- Ties the upper ends of two battery packs together and steadies them inside a glass sphere.
- Datum: the packs' top face, 66 mm above the sphere's centre, on its axis.
- Packs: two half rings, 73 to 133 mm from the axis, 2.8 kg each. M5 threads at a radius of 121 mm, at 60°, 133°, 240° and 313°, seen from the packs.
- Leads leave the packs' tops at a radius of 85 mm and need a free way up.
- Glass: inner radius 153 mm, shrinking by 0.5% at depth. The packs' weight stands on its bottom, so this also lifts them by 0.8 mm. It may be touched only through a soft ring, 255 mm inside with a 7 mm cord, centred 7.5 mm above the datum.
- Shock: about 165 N in any direction when set down on deck.
- Dry inside.
- Three a year.

The part is a flat ring, so it is laser-cut from 10 mm acetal, which insulates beside live cells. It is 266 mm outside, as wide as the packs, and 220 mm inside, which leaves the leads 25 mm of room.

A rebate 6 mm deep, machined down to a diameter of 255 mm, runs round the edge away from the packs. The soft ring sits in it and meets the glass at √(131² + 73.5²) + 3.5 = 153.7 mm from the centre. That is a squeeze of 0.7 mm, or 10%. As the glass shrinks, the cord gives way. The plate's own nearest edge, 150.3 mm from the centre, is 2.7 mm clear on deck. At depth the glass is down to 152.2 mm and the packs have risen by 0.8 mm, which leaves 1.6 mm.

Four 5.5 mm holes match the packs' threads. The screw heads reach a radius of 125.3 mm, just inside the rebate.

CAD program (CadQuery, mm):

```python
"""Battery retainer, drawn upside down: z = 0 is the face away from the packs, and the packs' top face lies at z = 10."""

import math
import cadquery as cq


def sin(angle):
    return math.sin(math.radians(angle))


def cos(angle):
    return math.cos(math.radians(angle))


def polar(radius, angle):
    return radius * cos(angle), radius * sin(angle)


TRAY_T = 10
TRAY_D = 266
BUFFER_BORE = 255
BUFFER_SEAT = 6
RETAINER_BORE = 220
CELL_SCREWS = [polar(121, a) for a in (-47, 60)]

M5_HOLE = 5.5


def stack_blank(bore):
    return (
        cq.Workplane("XY")
        .circle(TRAY_D / 2)
        .circle(bore / 2)
        .pushPoints([(s * x, s * y) for x, y in CELL_SCREWS for s in (-1, 1)])
        .circle(M5_HOLE / 2)
        .extrude(TRAY_T)
    )


def stack_plate(bore):
    """The batteries are screwed to its upper face; the rebate round its lower edge carries a buffer ring."""
    rebate = cq.Workplane("XY").circle(TRAY_D).circle(BUFFER_BORE / 2).extrude(BUFFER_SEAT)
    return stack_blank(bore).cut(rebate)


result = stack_plate(RETAINER_BORE)
```
